- Air cylinder and stem guide under a 48 mm square vacuum valve body.
- Datum: axis, z = 0 at the cover's face, +z towards the body.
- Piston: 43.5 mm; top face at z = 15, moves to z = 6. Its 2.5 mm cord sits on 39.6 mm.
- Stem: 7.98 mm, with two 8 × 10 × 8 bushes and an 8 × 1.5 O-ring.
- Stop sleeve: 12.8 mm end lands at z = 40 with 930 N.
- Spring: bore 14, outside 19.8, foot at z = 19, 416 N. The room round it must breathe.
- Bonnet ring: 44.4 mm, z = 24.5 to 26.7; it alone carries the body.
- Screws: four M4×30 at ±19, tips at z = 34.5; two M2 at (20.4, −13.4) and (−20.4, 13.4).
- Pilot on face x = 24: port at y = 8, M3 at y = 2 and 14, all z = 20.5.
- Air: 4 to 8 bar. Yearly: 5,000.

The square outline suits sawn 6063-T6 profile, bored and then black anodised. Piston bore, stem bore and seal groove are cut in one chucking. The bush seat, which guides the stem, opens at the other end and takes a second one. There the piston bore must be trued to 0.05 mm runout, so that the piston runs true and the stem keeps clear of its 8.2 mm bore, where it has 0.11 mm all round.

The bore is 44 mm by 16.5 deep, with a 1.5 mm lead-in for the O-ring. The sides keep 2 mm of wall, but only 1.1 mm remains beside the M4 heads (0.6 at the mouth, which bears no air pressure); 8 bar gives about 0.8 × 22 / 1.1 = 16 MPa there.

Outside the spring's pocket the floor is 8 mm thick. It holds the M3 threads and two straight air drillings, 1.6 mm from the pilot's face and 2.5 mm up from the bore. Another 2.5 mm hole vents the pocket.

The guide is 13.6 mm outside, inside the spring, and tapers to 12.8 at its tip. The bush seat is 18 mm deep, so the bushes sit 0.5 mm under the tip and the sleeve lands on aluminium. A 10.6 mm groove squeezes the stem's O-ring 13%. The top face ends at 26.5 mm, 0.2 below the bonnet ring's top.

CAD program (build123d, mm):

```python
"""Cylinder."""

import math
from build123d import *

def tan(degrees):
    return math.tan(math.radians(degrees))


SIDE, CORNER_R, EDGE = 48, 5, 0.4
CYL_H = 26.5
HALF = SIDE / 2
BREAK = 0.3  # on turned edges
LEAD_L, LEAD_W = 1.5, 0.5  # lead-in for O-rings
BOLT_PITCH = 38
BORE_D, BORE_L = 44, 16.5  # 4 bar gives 588 N; spring, bellows, vacuum and seals take 520 at full stroke
RECESS_D, RECESS_H, POCKET_D, POCKET_H = 44.5, 2, 26.2, 7.5  # for bonnet ring and spring
GUIDE_D, GUIDE_TIP_D, GUIDE_TAPER_L, GUIDE_TOP, GUIDE_BORE = 13.6, 12.8, 4, 40, 8.2
BUSH_D = 10
BUSH_SEAT_L = 18
GLAND_D, GLAND_W, GLAND_Z = 10.6, 2, 19.2  # squeezes the stem O-ring 13%
BOLT_SINK_D, BOLT_SINK_H = 7.5, 4.5
AIR_D, AIR_X, AIR_Y, AIR_Z = 1.6, 17, 8, 20.5  # from the pilot into the floor
RISER_D, RISER_TOP = 2.5, AIR_Z + 1  # and from there to the room over the piston
VENT_D, VENT_L, VENT_Y = 2.5, 13.5, -6  # the bellows breathe here, behind the coil
PILOT_PITCH, PILOT_TAP, PILOT_DRILL = 12, 6, 7.5  # an M3 on each side of the air port
COVER_SCREWS = [(20.4, -13.4), (-20.4, 13.4)]
COVER_TAP = 5.5
COVER_DRILL = 7
TAP_DRILL = {2: 1.6, 3: 2.5, 4: 3.3, 6: 5}
CLEARANCE = {2: 2.4, 2.5: 2.9, 3: 3.4, 4: 4.5}
BOLTS = [(x * BOLT_PITCH / 2, y * BOLT_PITCH / 2) for x, y in ((1, 1), (-1, 1), (-1, -1), (1, -1))]
PILOT_SCREWS = [(AIR_Y + side * PILOT_PITCH / 2, AIR_Z) for side in (-1, 1)]
AIR_BORE = [(BORE_D / 2 + LEAD_W, 0), (BORE_D / 2, LEAD_L), (BORE_D / 2, BORE_L)]
GUIDE_MOUTH = [(GUIDE_BORE / 2 + BREAK, BORE_L), (GUIDE_BORE / 2, BORE_L + 2 * BREAK)]
GUIDE = [(GUIDE_TIP_D / 2, GUIDE_TOP), (GUIDE_D / 2, GUIDE_TOP - GUIDE_TAPER_L)]
BUSH_SEAT = [(BUSH_D / 2 + BREAK, GUIDE_TOP), (BUSH_D / 2, GUIDE_TOP - 3 * BREAK), (BUSH_D / 2, GUIDE_TOP - BUSH_SEAT_L)]
DOWN = (Align.CENTER, Align.CENTER, Align.MAX)


def turned(contour):
    """The solid between a contour and the z axis."""
    with BuildPart() as solid:
        with BuildSketch(Plane.XZ):
            with BuildLine():
                Polyline((0, contour[0][1]), *contour, (0, contour[-1][1]), close=True)
            make_face()
        revolve(axis=Axis.Z)
    return solid.part


def drilled(d, depth, thread=None, thread_depth=None):
    """The room of a blind hole down from z = 0, with the drill's 140 degree point."""
    with BuildPart() as hole:
        add(turned([(d / 2, 0), (d / 2, -depth)]))
        with Locations((0, 0, -depth)):
            Cone(0, d / 2, d / 2 * tan(20), align=DOWN)
        if thread:
            Cylinder(thread / 2, thread_depth, align=DOWN)
    return hole.part


def tapped(thread, thread_depth, depth):
    return drilled(TAP_DRILL[thread], depth, thread, thread_depth)


with BuildPart() as cylinder:
    with BuildSketch():
        RectangleRounded(SIDE, SIDE, CORNER_R)
    extrude(amount=CYL_H)
    chamfer(cylinder.edges().filter_by(Plane.XY), EDGE)
    with Locations((0, 0, CYL_H)):
        CounterBoreHole(POCKET_D / 2, RECESS_D / 2, RECESS_H, POCKET_H)
    add(turned(GUIDE + [(GUIDE_D / 2, CYL_H - POCKET_H)]))
    add(turned(AIR_BORE + GUIDE_MOUTH), mode=Mode.SUBTRACT)
    add(turned(BUSH_SEAT), mode=Mode.SUBTRACT)
    Hole(GUIDE_BORE / 2)
    with Locations((0, 0, GLAND_Z)):
        Cylinder(GLAND_D / 2, GLAND_W, mode=Mode.SUBTRACT)
    with Locations([Pos(x, y) * Rot(180, 0, 0) for x, y in BOLTS]):
        CounterBoreHole(CLEARANCE[4] / 2, BOLT_SINK_D / 2, BOLT_SINK_H)
    with Locations([Pos(x, y) * Rot(180, 0, 0) for x, y in COVER_SCREWS]):
        add(tapped(2, COVER_TAP, COVER_DRILL), mode=Mode.SUBTRACT)
    with Locations(Plane.YZ.offset(HALF)):
        with Locations(PILOT_SCREWS):
            add(tapped(3, PILOT_TAP, PILOT_DRILL), mode=Mode.SUBTRACT)
        with Locations((AIR_Y, AIR_Z)):
            add(drilled(AIR_D, HALF - AIR_X), mode=Mode.SUBTRACT)
        with Locations((VENT_Y, AIR_Z)):
            add(drilled(VENT_D, VENT_L), mode=Mode.SUBTRACT)
    with Locations(Pos(AIR_X, AIR_Y) * Rot(180, 0, 0)):
        add(drilled(RISER_D, RISER_TOP), mode=Mode.SUBTRACT)

result = cylinder.part
```
